A finger must work a switch inside a sealed pod, down to 5 m of water (0.5 bar), and no water may pass. You're designing what the finger presses. Measure from the pod's outer face, inward positive, on the opening's axis.

The opening is 30.4 mm across at its narrowest, in a floor 3 mm thick. Inside, a wall of 39.4 mm bore surrounds it. A clamp ring, 33 to 37 mm across, is screwed down to 5.3 mm depth. A second ring, 15 mm bore and 1.8 mm wide, stands at 3.0 mm depth to back you up. The switch's plunger, 4.5 mm across, waits at 4.5 mm; it needs 9 N and moves 2 mm. Water pressure alone must never work it. The owner should find it by touch, and nothing may stand out of the pod's face. 50,000 a year.

One piece of silicone, 50 Shore A, can be both button and gasket, so the opening needs no separate seal. It is pressed in a heated mould.

The flange is 38 mm across and 3 mm thick. The clamp leaves it 2.3 mm, a squeeze of 0.7 mm; a thinner flange would lose more of its squeeze as the plastic round it creeps.

The whole front lies at least 0.6 mm below the pod's face. A ring-shaped groove thins the rubber to 1.1 mm, so the middle moves easily. The backing ring stops everything outside its 15 mm bore, which leaves 0.05 x π x 7.5² = 8.8 N of water load on the moving disc. The rubber's edge carries part of that, so the plunger gets less than its 9 N; the share is to be tested.

A central boss, about 6 mm across, reaches the plunger at 4.5 mm depth with no free travel. A symbol raised 0.5 mm tells the finger where it is.

The part in build123d (millimetres):

```python
"""Button. Silicone of 50 Shore A. Its flange is its gasket, thick enough to stay squeezed when clamp and floor have crept.

z runs inward, and the pod's outer face lies at z = 0.5: a depth below that face is z less 0.5."""

import math
from build123d import *

POD_Z = 0.5
POD_WALL = 3
POD_FLOOR = POD_Z + POD_WALL
BUTTON_D, BUTTON_Z = 30.2, 1.2
GASKET_D = 38
GASKET_T = 3
BUTTON_BACK = BUTTON_Z + 2.3
PLUNGER_Z = 5
VIA = "via"


def polar(r, angle):
    return r * math.cos(math.radians(angle)), r * math.sin(math.radians(angle))


def level(z):
    return Plane.XY.offset(z)


def figure(points, plane=Plane.XY):
    """A face through corners (u, v) or (u, v, radius); (u, v, VIA) is a point on an arc between its neighbours."""
    if sum(p[0] * q[1] - q[0] * p[1] for p, q in zip(points, [*points[1:], points[0]])) < 0:
        points = points[::-1]
    runs = []
    for k, p in enumerate(points):
        here, before, after = (Vector(*q[:2]) for q in (p, points[k - 1], points[(k + 1) % len(points)]))
        if len(p) == 2 or not p[2]:
            runs.append([here])
        elif p[2] == VIA:
            runs.append([before, here, after])
        else:
            a, b = (before - here).normalized(), (after - here).normalized()
            half = math.acos(a.dot(b)) / 2
            reach, sag = p[2] / math.tan(half), p[2] / math.sin(half) - p[2]
            runs.append([here + a * reach, here + (a + b).normalized() * sag, here + b * reach])
    edges = []
    for run, following in zip(runs, runs[1:] + runs[:1]):
        if len(run) == 3:
            edges.append(Edge.make_three_point_arc(*run))
        if (run[-1] - following[0]).length > 1e-6:
            edges.append(Edge.make_line(run[-1], following[0]))
    return plane * Face(Wire(edges))


def section(points):
    """A half section (r, z) to revolve about z."""
    return figure(points, Plane.XZ)


r, back = BUTTON_D / 2, POD_FLOOR + GASKET_T
with BuildPart() as button:
    revolve(section([(0, BUTTON_Z + 0.4), (6, BUTTON_Z + 0.4, 0.4), (6.3, BUTTON_Z + 1.2), (11.2, BUTTON_Z + 1.2), (11.7, BUTTON_Z, 0.4),
                     (r, BUTTON_Z, 0.5), (r, POD_FLOOR), (GASKET_D / 2, POD_FLOOR), (GASKET_D / 2, back), (r - 0.3, back), (12.4, BUTTON_BACK),
                     (3.5, BUTTON_BACK), (3, PLUNGER_Z), (0, PLUNGER_Z)]), Axis.Z)
    with BuildSketch(level(BUTTON_Z + 0.4)) as relief:  # felt by the finger
        SlotArc(Edge.make_three_point_arc(*(polar(4.5, a) for a in (225, 8, 151))), 1.4)
        with Locations(Rot(0, 0, 188) * Pos(2.5, 0)):
            SlotOverall(5.8, 1.4)
    extrude(relief.sketch, -0.5)

result = button.part
```
